- Job: insulate the back wall of a heated vacuum chamber. Two of these lie on each other, 0 to 12 and 12 to 24 mm behind the wall; a further layer covers them.
- Datum: the chamber's axis, x to the right, z up.
- They also cover the ends of the roof, floor and side insulation, out to x ±208.5 and z ±193.5. The casing's flanges slide past at x ±218.
- Two upright channels on the wall: 40 wide, 275 high, 20 deep, centred at x ±55.
- Sensor boss, 22 mm, at 0, 0; pipe stubs, 16 mm, at z 105 and x 18, -18 and -95. Allow 4 mm round each for its weld.
- Eight heater ends, 6.5 mm, already carrying 9 mm beads: (110, 165.75), (84, 165.75), (180.75, -110), (180.75, -84), and the four points opposite through the axis.
- Pins with 4.5 mm feet at x ±115, z 0.
- An M6 earth stud on the right channel, at (55, 25).
- Wall up to 400 °C.
- 4,000 a year.

The wall's channels decide the shape. If the mat lay over them, it would leave 20 mm of air against the hot wall. I therefore cut two windows of 40 x 275 mm, and the wool lies flat on the steel. Two layers make 24 mm, 4 mm more than the channels, so the covering layer lies flat as well.

The material is alkaline earth silicate blanket, 12 mm and 128 kg/m3, cut from the roll. It stands the 400 °C wall. Aluminium silicate blanket, stocked as ceramic fibre board, would stand it as well. But its fibres are classed in the EU as carcinogenic when breathed in (category 1B), and cutting and fitting 4,000 mats a year would shed them. The order therefore names alkaline earth silicate, of a grade that the EU does not class as carcinogenic. I ask the designers of the surrounding mats and the covering layer for the same blanket, since the same people cut and fit those. The outline, 417 x 387 mm, covers the ends of all the surrounding mats and clears the casing's flanges by 9.5 mm a side.

The boss has a 30 mm hole and each stub a 24 mm one, which leaves 4 mm all round for the weld. Between the stub at x 18 and the next window, 5 mm of wool remains. The heater holes are 12 mm, because the mat must pass over the 9 mm beads. Two 4.5 mm holes take the pins.

The part in OpenSCAD (millimetres):

```openscad
// Inner rear insulation. Drawn flat, as seen from the oven's front: y is the brief's z.
// z = 0 is the face away from the wall.

$fn = 96;

AXIS_Z = 245;  // height of the chamber's axis over the bench, as STUB_Z is of the stubs
ROOM_W = 300;
ROOM_H = 270;
WALL = 2.5;
OUT_X = ROOM_W / 2 + WALL;
OUT_Z = ROOM_H / 2 + WALL;
RIB_W = 40;
RIB_H = 20;
BACK_RIB_X = 55;
HEATER_D = 6.5;
HEATER_PITCH = 26;
HEATER_REACH = 110;
HEATER_RISE = 25;
HEATER_ENDS = [HEATER_REACH, HEATER_REACH - HEATER_PITCH];
HEATER_END_Z = HEATER_D / 2 + HEATER_RISE;
// alkaline earth silicate wool, 128 kg/m3, in plies with stepped joints; the outer mats are faced with foil
BLANKET = 12;
PLIES = 3;
WOOL = BLANKET * PLIES;
SLIT_W = 12;
WELD_ROOM = 4;
// hot faces of the side insulation (x) and of the roof and floor insulation (z), 20 mm off the chamber's walls
WOOL_X = OUT_X + RIB_H;
WOOL_Z = OUT_Z + RIB_H;
WOOL_PINS = [for (s = [-1, 1]) [s * 115, 0]];
WOOL_PIN_FOOT = 4.5;
BOND_AT = [BACK_RIB_X, 25];  // earth stud on the right channel; its hole falls inside the window
BOSS_D = 22;
STUB_D = 16;
STUB_Z = 350;
GAUGE_X = -95;
VACUUM_X = 18;
VENT_X = -18;
STUB_X = [VACUUM_X, VENT_X, GAUGE_X];
HEATER_EXITS = [
    for (s = [-1, 1], end = HEATER_ENDS,
         p = [[end, OUT_Z + HEATER_END_Z], [OUT_X + HEATER_END_Z, -end]])
        s * p
];
STUBS_AT = [for (x = STUB_X) [x, STUB_Z - AXIS_Z]];
between_ribs = true;

room = 2 * (between_ribs ? WELD_ROOM : 0.5);

module holes(places, d) {
    for (p = places)
        translate(p) circle(d = d);
}

module wool() {
    linear_extrude(height = BLANKET)
        difference() {
            square([2 * (WOOL_X + WOOL), 2 * (WOOL_Z + WOOL)], center = true);
            holes(WOOL_PINS, WOOL_PIN_FOOT);
            holes(concat(HEATER_EXITS, [BOND_AT]), SLIT_W);
            holes([[0, 0]], BOSS_D + room);
            holes(STUBS_AT, STUB_D + room);
            if (between_ribs)
                for (s = [-1, 1])
                    translate([s * BACK_RIB_X, 0])
                        square([RIB_W, 2 * OUT_Z], center = true);
        }
}

wool();
```
